The camera nose of a drone needs a housing between the pod and a clear dome. It is pulled off by hand and carries the camera's gimbal, 250 g in all. Outdoor use, 50 a year.

Datum: z from the floor toward the nose; x, y from the pod's axis, y toward the back.
- Pod section at z = 494: 116 wide, 38 to the belly, 52 to the back.
- A 4 mm plate on the pod, 5 mm inside that section, locates the nose. It has 6 x 3 magnets at (±46, -12) and (±42, 24), flush with its front.
- Dome: a half ball of 75 mm diameter, 1.2 thick, with its rim at z = 554.5, centred on y = 6. It must stay in if its sealant fails.
- Gimbal plate: 3 mm thick, top at z = 524. Its two ears are 10 wide and end at x = ±47.5, each with a hole for a 2.2 x 9.5 tapping screw at x = ±42.5, y = 6.
- The camera looks forward and up to 60 degrees to the belly from the dome's centre.

The oval pod has to become a round dome seat, with a lip that traps the dome. That undercut and the small number point to printing in PA12 powder, with 1.5 mm walls, 1.3 mm where the flanks slope most, to keep the nose light.

The dome goes in from below and stops against a spherical lip between z = 560.5 and 565, so it can't fall out forward. Backward only the silicone holds it: if that fails, the dome drops onto the gimbal, which keeps it in the nose. Under the lip the bore widens to 38.2 mm in radius, and that gap takes silicone. The ring ends at z = 565, which leaves the view from the dome's centre clear to about 74 degrees from straight ahead.

Inside, two bosses meet the gimbal plate, with 1.7 mm pilots drilled to size for tapping screws. Four more bosses hold magnets opposite those in the pod's plate. The recess for that plate has 0.3 mm of play and a 2 mm lead-in, so the nose goes on by feel.

The part in CadQuery (millimetres):

```python
"""Nose collar."""

import math
import cadquery as cq

SEAM = 0.3  # play round the pod's plate
PRINT_BOND = 0.4
LEAD_IN = 2  # of the recess, as the nose is put on by feel
PILOT = 1.7
TAIL = 113
NOSE_SEAM = 494
POD_ROWS = [(TAIL, 22, 6, 34), (117, 27.5, 9, 37), (124, 31, 11.5, 38.5), (137, 36, 15.5, 40), (160, 45, 23, 43), (200, 58, 34, 48), (230, 64.5, 39.5, 51),
            (260, 69, 42, 53), (330, 72, 42, 55), (395, 71.5, 42, 55), (430, 69, 42, 55), (470, 63, 40.5, 54), (NOSE_SEAM, 58, 38, 52)]
FULLNESS = (2.8, 2.3)  # of belly and back; 2 is an ellipse
PLY = 3
FRAME_T = 4
FRAME_FRONT = NOSE_SEAM + FRAME_T
MAGNET_D, MAGNET_H = 6, 3
NOSE_MAGNETS = ((46, -12), (42, 24))
FRAME_INSET = 5
DOME_Y = 6
DOME_Z = 554.5
DOME_R = 37.5
NECK_Z, NECK_R, RING_R, RING_TOP, COLLAR_WALL = 543, 40.5, 42, 565, 1.5
COLLAR_ROWS = [(*POD_ROWS[-1], 0, *FULLNESS), (505, 56, 38.3, 50.5, 0.5, 2.6, 2.25), (514, 54, 39, 49, 1.5, 2.4, 2.2), (523, 51, 40, 47, 3, 2.25, 2.1),
               (532, 47, 40.5, 44.5, 4.5, 2.1, 2.05), (539, 43, 40.5, 42, 5.6, 2, 2), (NECK_Z, NECK_R, NECK_R, NECK_R, DOME_Y, 2, 2)]
GIMBAL_PLATE_Z, GIMBAL_EAR_X = 521, 42.5
EAR_PILOT_L = 8


def both(points):
    """Points with their mirror images across the middle."""
    return [(side * x, v) for x, v in points for side in (1, -1)]


def faired(rows, count):
    """Rows at even steps, on curves that pass through the given ones and never overshoot them."""
    steps = [math.dist(a[:2], b[:2]) for a, b in zip(rows, rows[1:])]
    rates = [[(v - u) / h for u, v in zip(a, b)] for a, b, h in zip(rows, rows[1:], steps)]
    slopes = [rates[0], *([2 * p * q / (p + q) if p * q > 0 else 0 for p, q in zip(a, b)] for a, b in zip(rates, rates[1:])), rates[-1]]
    out = []
    for i in range(count - 1):
        s, k = i * sum(steps) / (count - 1), 0
        while s > steps[k]:
            s, k = s - steps[k], k + 1
        t, h = s / steps[k], steps[k]
        out.append([(1 + 2 * t) * (1 - t) ** 2 * a + t * (1 - t) ** 2 * h * p + t * t * (3 - 2 * t) * b + t * t * (t - 1) * h * q
                    for a, b, p, q in zip(rows[k], rows[k + 1], slopes[k], slopes[k + 1])])
    return [*out, rows[-1]]


def oval(z, half, belly, back, y=0, full_belly=FULLNESS[0], full_back=FULLNESS[1]):
    """A pod's section at z, widest at y."""
    points = []
    for k in range(24):
        across, high = math.sin(k * math.pi / 12), math.cos(k * math.pi / 12)
        depth, full = (back, full_back) if high > 0 else (belly, full_belly)
        swell = (abs(across) ** full + abs(high) ** full) ** (-1 / full)
        points.append(cq.Vector(half * across * swell, y + depth * high * swell, z))
    return cq.Wire.assembleEdges([cq.Edge.makeSpline(points, periodic=True, parameters=list(range(25)))])


def pod_body(rows, count, wall=0):
    sections = [oval(z, half - wall, belly - wall, back - wall, *rest) for z, half, belly, back, *rest in faired(rows, count)]
    return cq.Workplane(obj=cq.Solid.makeLoft(sections))


def frame_outline(play=0, z=0):
    return oval(z, *(v - FRAME_INSET + play for v in POD_ROWS[-1][1:]))


def nose_seat(floor):
    """The recess for the pod's plate, with its lead-in"""
    steps = ((SEAM + LEAD_IN, NOSE_SEAM), (SEAM, NOSE_SEAM + LEAD_IN), (SEAM, floor))
    return cq.Workplane(obj=cq.Solid.makeLoft([frame_outline(*step) for step in steps], True))


base = FRAME_FRONT + COLLAR_WALL
ears = both([(GIMBAL_EAR_X, DOME_Y)])
gimbal_bosses = (
    cq.Workplane("XY", origin=(0, 0, GIMBAL_PLATE_Z + PLY))
    .pushPoints(both([(GIMBAL_EAR_X + 4, DOME_Y)]))
    .box(15.6, 8, 30, centered=(True, True, False))
)
magnet_bosses = (
    cq.Workplane("XY", origin=(0, 0, base))
    .pushPoints([(x + math.copysign(4, x), y) for x, y in both(NOSE_MAGNETS)])
    .box(17, 9, 2 * MAGNET_H)
)
room = (
    pod_body(COLLAR_ROWS, 8, COLLAR_WALL)
    .intersect(cq.Workplane("XY", origin=(0, 0, base)).box(200, 200, 100, centered=(True, True, False)))
    .cut(gimbal_bosses)  # bosses for the gimbal plate
    .cut(magnet_bosses)  # and for the magnets
)

seat, wide, low = DOME_R + 0.05, DOME_R + 0.7, DOME_Z + 6
middle = (RING_TOP + low) / 2
lip, bulge, waist = (math.sqrt(seat ** 2 - (z - DOME_Z) ** 2) for z in (RING_TOP, middle, low))

magnets = (
    cq.Workplane("XY", origin=(0, 0, FRAME_FRONT))
    .pushPoints(both(NOSE_MAGNETS))
    .circle((MAGNET_D + PRINT_BOND) / 2)
    .extrude(MAGNET_H)
)

# dome and gimbal go in from below
entry_h = base + 0.5 - NOSE_SEAM
dome_entry = cq.Workplane("XY", origin=(0, DOME_Y, NOSE_SEAM)).circle(wide).extrude(entry_h)
gimbal_entry = cq.Workplane("XY", origin=(0, DOME_Y, NOSE_SEAM)).slot2D(2 * GIMBAL_EAR_X + 11, 11).extrude(entry_h)

# the ring: its lip traps the dome, and the gap under it takes the silicone
ring = (
    cq.Workplane("XZ", origin=(0, DOME_Y, 0))
    .moveTo(NECK_R + 0.5, NECK_Z)
    .threePointArc((RING_R, DOME_Z - 3), (lip + 2, RING_TOP))
    .lineTo(lip, RING_TOP)
    .threePointArc((bulge, middle), (waist, low))
    .lineTo(wide, DOME_Z + 1)
    .lineTo(wide, NECK_Z)
    .close()
    .revolve(360, (0, 0, 0), (0, 1, 0))
)

ear_pilots = (
    cq.Workplane("XY", origin=(0, 0, GIMBAL_PLATE_Z + PLY))
    .pushPoints(ears)
    .circle(PILOT / 2)
    .extrude(EAR_PILOT_L)
)

result = (
    pod_body(COLLAR_ROWS, 8)
    .cut(room)
    .cut(nose_seat(FRAME_FRONT))
    .cut(magnets)
    .cut(dome_entry)
    .cut(gimbal_entry)
    .union(ring)
    .cut(ear_pilots)
)
```
